The headlamp of a racing drone sits inside a bent metal brace at the nose. Design the body that holds it there.

Datum: x = 0 where the brace's inner face meets the floor plate's top, x to the tail, z up, y = 0 in the middle.
- Floor plate: M2 screws at (6,±13), down through the plate.
- Brace, 13 mm wide: its inner face leans forward 15° up to z = 19.5, then returns to x = 0.5 at z = 28. Its upper leg lies above z = 28 and runs back to x = 21.5. A 2 mm thread-forming screw comes down through it at x = 9.5, reaching 5 mm below.
- Lamp board, 23 high x 9.2 x 1.6 mm, centred at z = 13.5, its back at x = 4.5, one 2 mm screw at z = 13. It shines forward.
- Its plug needs a 4.5 mm opening behind it at z = 19.5.
- Another circuit board starts at x = 10.5, z = 7.
- Load: the lamp's few grams. 20,000 a year.

The lamp needs a box that is open to the front and fills the brace. It is moulded in PA6, with a slide from the front to form the lamp's room.

The sides follow the brace's inner face with 0.2 mm of play, and the body is 13.4 mm wide at the floor, so it looks like one piece with the brace. The room inside is 10 x 24 mm, just larger than the lamp board. A boss at the back sets the board at x = 4.5 and takes its screw; next to it a 4.5 mm hole lets the plug through.

The back wall stays ahead of x = 10.5 at the height of the circuit board behind. Above that board the body carries on under the brace's upper leg as a tongue 4.4 mm thick.

Two ears, 3 mm thick, spread to 34 mm across at the floor for the M2 screws. The hole for the brace's screw runs down behind the lamp's room and is 5.5 mm deep for 5 mm of screw.

The model, in OpenSCAD:

```openscad
// Lamp housing.

$fn = 96;

SIDES = [-1, 1];

CLEAR = 2.2;
PILOT = 1.6;
PILOT_DEPTH = 5;
DRAFT = 0.7;
Z_ARM = 22;
PLATE = 4;
Z_DECK = 59;
Z_PLATE = Z_ARM + PLATE;
NOSE_W = 13;
NOSE_LEAN = 15;
NOSE_KNEE = 19.5;
NOSE_LEG = 5;
NOSE_END = 21.5;
NOSE_H = Z_DECK - Z_PLATE;
LAMP_SCREW_X = 9.5;
LAMP_EARS = pairs([[6, 13]]);
LAMP_EAR_H = 3;
LAMP_BOARD = [4.5, 13];
LAMP_WIRES = 19.5;
LAMP_HOLE = 4.5;
LAMP_BACK = [[9.1, 0], [10.5, 23.6]];

top = NOSE_H - NOSE_LEG;
eps = 0.01;

// Each point, and its twin on the other side of the centre line.
function pairs(points) = [for (p = points, side = SIDES) [p[0], side * p[1]]];

// The point of the nose's leaning inner face at height z, or a point ahead of it.
function leaning(z, ahead = 0) = [-z * tan(NOSE_LEAN) - ahead, z];

// The arc of radius r that rounds corner p between its neighbours a and b.
function fillet(a, p, b, r, steps = 24) =
    let (
        u = (a - p) / norm(a - p),
        v = (b - p) / norm(b - p),
        half = acos(u * v) / 2,
        centre = p + (u + v) / norm(u + v) * r / sin(half),
        from = p + u * r / tan(half) - centre,
        start = atan2(from[1], from[0]),
        sweep = sign(cross(v, u)) * (180 - 2 * half)
    )
    [for (i = [0 : steps])
        let (angle = start + sweep * i / steps)
        centre + r * [cos(angle), sin(angle)]];

// Cylinders that reach back from a plane by their depth, to be cut out of the housing as holes.
module holes(points, diameter, depth) {
    for (p = points)
        translate([p[0], p[1], -depth])
            cylinder(h = depth + eps, d = diameter);
}

module housing() {
    outline = [
        leaning(0, -0.2),
        LAMP_BACK[0],
        LAMP_BACK[1],
        [NOSE_END - 0.3, LAMP_BACK[1][1]],
        [NOSE_END - 0.4, top],
        [0.8, top],
        leaning(NOSE_KNEE, -0.2)
    ];
    n = len(outline);
    rotate([90, 0, 0])
        linear_extrude(2 * NOSE_W, center = true)
            polygon([
                for (i = [0 : n - 1])
                    let (p = outline[i])
                    each (p[0] < 12 && p[1] > 1
                        ? fillet(outline[(i + n - 1) % n], p, outline[(i + 1) % n], 2.4)
                        : [p])
            ]);
}

module sides() {
    width = NOSE_W + 0.4;
    linear_extrude(top, scale = [1, 1 - 2 * top * tan(DRAFT) / width])
        square([60, width], center = true);
}

module ears() {
    translate([LAMP_EARS[0][0], 0, 0])
        linear_extrude(LAMP_EAR_H)
            offset(r = 2) offset(delta = -2)
                square([6, 34], center = true);
}

module cavity() {
    depth = 13.8;
    r = 1;
    translate([-6, 0, 13.5])
        rotate([90, 0, 90])
            hull()
                for (x = SIDES, y = SIDES)
                    translate([x * ((NOSE_W - 3) / 2 - r), y * (24 / 2 - r), 0])
                        cylinder(h = depth, r1 = r, r2 = r - depth * tan(DRAFT));
}

module boss() {
    translate([LAMP_BOARD[0], 0, LAMP_BOARD[1]])
        rotate([90, 0, 90])
            cylinder(h = 3.5, r1 = 2, r2 = 2 + 3.5 * tan(1));
}

difference() {
    union() {
        difference() {
            union() {
                intersection() {
                    housing();
                    sides();
                }
                ears();
            }
            cavity();
        }
        boss();
    }
    translate([11, 0, 0])
        rotate([90, 0, 90]) {
            holes([[0, LAMP_BOARD[1]]], PILOT, 7);
            holes([[0, LAMP_WIRES]], LAMP_HOLE, 7);
        }
    translate([0, 0, top])
        holes([[LAMP_SCREW_X, 0]], PILOT, PILOT_DEPTH + 0.5);
    translate([0, 0, LAMP_EAR_H])
        holes(LAMP_EARS, CLEAR, LAMP_EAR_H + eps);
}
```
